- Upper deck of a drone's centre frame: it ties four arm seats together and carries the avionics on foam tape. Datum: body centre, nose toward −y, mm.
- Seats and spacers below take M4 screws at (±67.5, ±93.2), (±93.2, ±67.5), (±87.5, ±113.2), (±113.2, ±87.5), (±113.2, ±47.5). An M4 arm bolt passes at each (±90.5, ±90.5).
- At full thrust each arm seat loads the deck in its own plane with about 1.5 kN, through four screws.
- Canopy nuts with 4.2 mm spigots sit at (±48, −147), (±124, −72), (±126, 76).
- The canopy around it is 274 mm wide and 306 mm long inside, with corners cut at 45°, 156 mm from the centre. It narrows to 254 mm at y = −18. Its inside corners lie at (±58, −156.5), (±88, −133), (±137, −84), (±127, −18), (±137, 84), (±85, 136), (±55, 150).
- Leads rise from an open power board between y = 18 and 50, within 31 mm of the centre line.
- Vibration and damp air; 500 needed yearly.

The deck works mainly in its plane, so a flat sheet is enough. Glass-epoxy laminate (G10) insulates the modules from the power board below, and routing needs no mould at 500 a year. It takes carbide cutters, and extraction for the glass dust.

The thickness is 3 mm. Four M4 screws share 1.5 kN, so each bears with 375 ÷ (4 × 3) = 31 MPa on its hole, which the laminate carries.

Buckling decides the material. Thrust tips the tops of the seats inward, so the deck is pressed from four corners: 2 × 1.5 × cos 45° = 2.1 kN across its 253 mm, or 8.4 N/mm. An unbroken phenolic sheet of 3 mm and 7 GPa, simply supported round a 226 mm square between the spacers, buckles at about 6.7 N/mm, and the deck also has an opening in its middle. For glass-epoxy, at about 20 GPa, the same sum gives 19 N/mm. Even if the opening took a third of that, 12.7 N/mm would be left, half as much again as the load. At 1.85 g/cm³ the deck weighs 370 g, about 90 g more than in phenolic.

The outline follows the canopy with about 2 mm to spare, and its corners are rounded to 8 mm. The 24 frame holes are 4.5 mm, which lets the screws find four separate seats. Six 4.2 mm holes take the canopy nuts.

One 72 × 44 mm opening with 12 mm corners brings all leads up in the middle, between the modules. The laminate around it stays whole out to the arm seats.

The part in build123d (millimetres):

```python
"""Top plate."""

import math
from build123d import *

ARM_Z = 522
ARM_ANGLES = (45, 135, 225, 315)  # rear left, rear right, front right, front left
CLEAR = {2.2: 2.4, 2.5: 2.9, 3: 3.4, 4: 4.5, 5: 5.5, 6: 6.6}  # clearance holes
PLAN = [(57, -167), (89, -135), (139, -85), (129, -18), (139, 85), (86, 138), (55, 152)]
FLOOR_Z = -35
RIM_Z = 25
NOSE_DIP = ((-166, -1), (-137, RIM_Z))  # the rim falls toward the nose
SEAL_T = 2.2
SKIRT_LEAN = (13, 10, 22, 22, 14, 20, 20, 18)  # of the facet that follows each corner of PLAN; the last is the nose's
CANOPY_SEATS = [(s * x, y, z) for x, y, z in ((48, -147, 41.5), (124, -72, 41.5), (126, 76, 38)) for s in (1, -1)]  # the screws' heads lie just under the skin
CANOPY_SCREWS = [seat[:2] for seat in CANOPY_SEATS]
PLATE_T = 3  # of glass-epoxy laminate: phenolic this thin would buckle at full thrust
SEAT_TOP = 24
TOP_Z = SEAT_TOP + PLATE_T
HATCH = (0, 36, 72, 44)  # x, y, width, length of the opening for the leads
SEAT_FROM = 108
SEAT_TO = 148
SEAT_MID = (SEAT_FROM + SEAT_TO) / 2
TRACK, SKID_Z, SPLAY, LEG_Y = 570, 15, 20, 67.5
LEG_TOP = (ARM_Z + FLOOR_Z - SKID_Z) / math.cos(math.radians(SPLAY))
LEG_X = TRACK / 2 - LEG_TOP * math.sin(math.radians(SPLAY))  # where the leg's axis meets the floor of the shell
FLANGE_HOLE = 20
SEAT_V = (LEG_X - LEG_Y - FLANGE_HOLE) / math.sqrt(2)  # two screws of each leg socket go into the arm seat
SEAT_U = [(LEG_X + LEG_Y + s * FLANGE_HOLE) / math.sqrt(2) for s in (-1, 1)]
SPACERS = [(sx * LEG_X, sy * (LEG_Y - FLANGE_HOLE)) for sx in (1, -1) for sy in (1, -1)]


def slope(degrees):
    return math.tan(math.radians(degrees))


def turned(point, degrees):
    return tuple(Vector(*point).rotate(Axis.Z, degrees))[:len(point)]


def outline(points, plane=Plane.XY):
    return plane * Face(Wire.make_polygon(points))


def level(points, z):
    return outline(points, Plane.XY.offset(z))


def seat_holes():
    return [turned((u, s * SEAT_V), a) for a in ARM_ANGLES for u in SEAT_U for s in (1, -1)]


def skirt_ring(z, wall):
    """The outline at a height of the skirt, whose facets lean in from the rim."""
    half = [Vector(x, y, (RIM_Z if k else NOSE_DIP[0][1]) + SEAL_T) for k, (x, y) in enumerate(PLAN)]
    rim = half + [Vector(-p.X, p.Y, p.Z) for p in half[::-1]]
    sides = []
    for a, b, lean in zip(rim, rim[1:] + rim[:1], (*SKIRT_LEAN[:-1], *SKIRT_LEAN[-3::-1], SKIRT_LEAN[-1])):
        rise = Vector(a.Y - b.Y, b.X - a.X).normalized() * slope(lean) + (0, 0, 1)
        sides.append(Plane(a, z_dir=(b - a).cross(rise)).offset(-wall))
    return [m.intersect(n).intersect(Plane.XY.offset(z)) for m, n in zip(sides[-1:] + sides, sides)]


def frame_plate(points, holes):
    """A routed plate with holes (x, y, diameter)."""
    with BuildSketch() as plate:
        add(level(points, 0))
        fillet(plate.vertices(), 8)
        for x, y, d in holes:
            with Locations((x, y)):
                Circle(d / 2, mode=Mode.SUBTRACT)
    return plate.sketch


screws = seat_holes() + SPACERS + [turned((SEAT_MID, 0), a) for a in ARM_ANGLES]
with BuildPart() as plate:
    extrude(frame_plate([(p.X, p.Y) for p in skirt_ring(TOP_Z, 4)], [*((x, y, CLEAR[4]) for x, y in screws), *((x, y, 4.2) for x, y in CANOPY_SCREWS)]), PLATE_T)
    with BuildSketch():
        with Locations(HATCH[:2]):
            RectangleRounded(*HATCH[2:], 12)
    extrude(amount=PLATE_T, mode=Mode.SUBTRACT)

result = plate.part
```
